- The part anchors the shoulder end of a robot arm's cover, right over the spot where an 8 mm cable bundle comes out of the joint. No post can stand there.
- It rests on two steel posts with M4 threads, 84 mm apart. Datum: the midpoint between their tops.
- The cover is held by three M4 screws from outside, on a 26 mm circle round the datum, the first one toward a post. They are undone at every service.
- The cover's inner face lies 6.5 mm above the post tops. A round pad on it, 38 mm across, is milled down to meet this part.
- The part may not hang below the post tops.
- The cover's gasket pulls with up to 150 N. The height at which the pad rests sets the gasket's squeeze; what this part adds to it may vary by 0.02 mm at most from one arm to the next.
- 300 a year, in a dry closed space.

With the middle taken by cables, the part has to span from post to post. A flat plate does it: a 38 mm disc under the pad, running out to ears of 6.5 mm radius at the posts.

I choose mild steel because the three threads are used again and again. At 4.5 mm thick they hold six turns of M4; in aluminium so short a thread would wear. Taken as a 25 mm wide beam over 84 mm, the plate bends about 0.05 mm under 150 N, much the same on every arm.

It is laser cut from 5 mm plate, then ground on both faces to 4.5, since rolled plate doesn't hold 0.02. The holes are drilled and tapped in a jig, and zinc keeps rust away.

Over the ears only 2 mm is left below the cover, too little for a cap head. The two post screws are countersunk.

The model, in CadQuery:

```python
"""Cover bridge. Stands on two posts, and carries the arm cover's three screws over the harness where it leaves the shoulder joint"""

import math
import cadquery as cq


def polar(r, angle):
    return r * math.cos(math.radians(angle)), r * math.sin(math.radians(angle))


CLEARANCE = {3: 3.4, 4: 4.5, 5: 5.5}
COUNTERSINK = {3: 6.72, 4: 8.96}  # ISO 10642


def circle(d, angles):
    return [polar(d / 2, a) for a in angles]


COVER_SCREWS = circle(26, (0, 120, 240))
BRIDGE_SHEET = 4.5
BRIDGE_FEET = [(-42, 0), (42, 0)]

# The outline that a taut band takes round the middle and the two feet
normal = math.degrees(math.acos((19 - 6.5) / 42))
mx, my = polar(19, normal)
fx, fy = polar(6.5, normal)
fx += 42

result = (
    cq.Workplane("XY")
    .moveTo(mx, my)
    .threePointArc((0, 19), (-mx, my))
    .lineTo(-fx, fy)
    .threePointArc((-42 - 6.5, 0), (-fx, -fy))
    .lineTo(-mx, -my)
    .threePointArc((0, -19), (mx, -my))
    .lineTo(fx, -fy)
    .threePointArc((42 + 6.5, 0), (fx, fy))
    .close()
    .extrude(BRIDGE_SHEET)
    .faces(">Z")
    .workplane(origin=(0, 0, BRIDGE_SHEET))
    .pushPoints(BRIDGE_FEET)
    .cskHole(CLEARANCE[4], COUNTERSINK[4], 90)
    .pushPoints(COVER_SCREWS)
    .hole(4)
)
```
